A 27 kg spraying drone stands on two skids, held by four of these struts, each leaning outward 22 degrees from the vertical. Pilots set it down hard, so the strut must survive a level landing at 1 m/s without staying bent. Take the whole mass as acting above the upper socket, and leave out any hold that the tank's cross bar gives.

Measured along the strut from the skid's axis:
- lower socket, bored 18.1 mm, from its floor at 12.5 mm to 44 mm;
- upper socket, same bore, from 305 mm to its floor at 337.5 mm;
- M3 retaining screws on the outward side at 30.5 and 319.5 mm;
- a clamp 12 mm long, bored 18.1 mm, at 240 mm, which carries the tank's cross bar.

It gets wet with chemicals, and operators replace it themselves. 800 a year.

A strut that leans out bends on landing and so acts as the spring. The sockets set 18 mm outside and 325 mm length; wall and alloy must take the blow.

With a 1.5 mm wall, each strut gives about 144 N/mm vertically. Four of them stop 27 kg from 1 m/s with a peak of √(574,000 x 27) = 3.9 kN, or 980 N each. The foot lies 114 mm outside the upper socket's mouth, so the bending there is 113 Nm and the stress 380 MPa. 6061 yields at about 240 MPa and would stay bent. 7075-T6 yields near 480 MPa and springs back.

The strut is stock tube, sawn to length, with a 3.2 mm hole through one wall 18 mm from each end. Both holes lie well inside the sockets, away from the highest bending. It is the same from either end, so a spare can't go in upside down. Anodising protects it from the spray.

The model, in build123d:

```python
"""Leg. x runs up the strut from its lower end, which sits 12.5 mm from the skid's axis; +z is the outward side."""

from math import radians, tan
from typing import NamedTuple
from build123d import *

LEG_D = 18
LEG_WALL = 1.5
LEG_L = 325
LEG_SCREW = 18
DOWN = (0, 0, -1)


class Drilled(NamedTuple):
    """A hole from a point on the surface. With a pitch it is tapped over its depth."""
    at: tuple
    along: tuple
    d: float
    depth: float
    pitch: float = 0
    blind: bool = False
    sink: float = 0
    ream: bool = False
    flat: bool = False

    @property
    def drill_depth(self):
        return self.depth + 4 * self.pitch * self.blind


def lathe_section(points):
    with BuildSketch(Plane.XZ) as section:
        Polygon(*points, align=None)
    return section.sketch


def turned(points):
    """A solid of revolution about z from (radius, height) points."""
    with BuildPart() as solid:
        revolve(lathe_section(points), Axis.Z)
    return solid.part


def drill(holes):
    """Cuts these holes in the part that is being built."""
    tools = []
    for h in holes:
        r, core = h.d / 2, (h.d - h.pitch) / 2
        points = [(0, 0), (h.sink / 2, 0), (r, h.sink / 2 - r)] if h.sink else [(0, 0), (r, 0)]
        points += [(r, h.depth)] + [(core, h.depth), (core, h.drill_depth)] * bool(h.pitch and h.blind)
        points += [(0, h.drill_depth + core * tan(radians(31)) * (h.blind and not h.flat))]
        tools.append(Plane(h.at, z_dir=h.along).location * turned(points))
    add(tools, mode=Mode.SUBTRACT)


def across_x(x):
    return Plane.YZ.offset(x)


def tube_holes(d, places):
    return [Drilled((x, 0, d / 2), DOWN, 3.2, 3) for x in places]


LEG_HOLES = tube_holes(LEG_D, [LEG_SCREW, LEG_L - LEG_SCREW])
d = LEG_D
length = LEG_L
holes = LEG_HOLES
wall = LEG_WALL

with BuildPart() as tube:
    with BuildSketch(across_x(0)):
        Circle(d / 2)
        Circle(d / 2 - wall, mode=Mode.SUBTRACT)
    extrude(amount=length)
    drill(holes)

result = tube.part
```
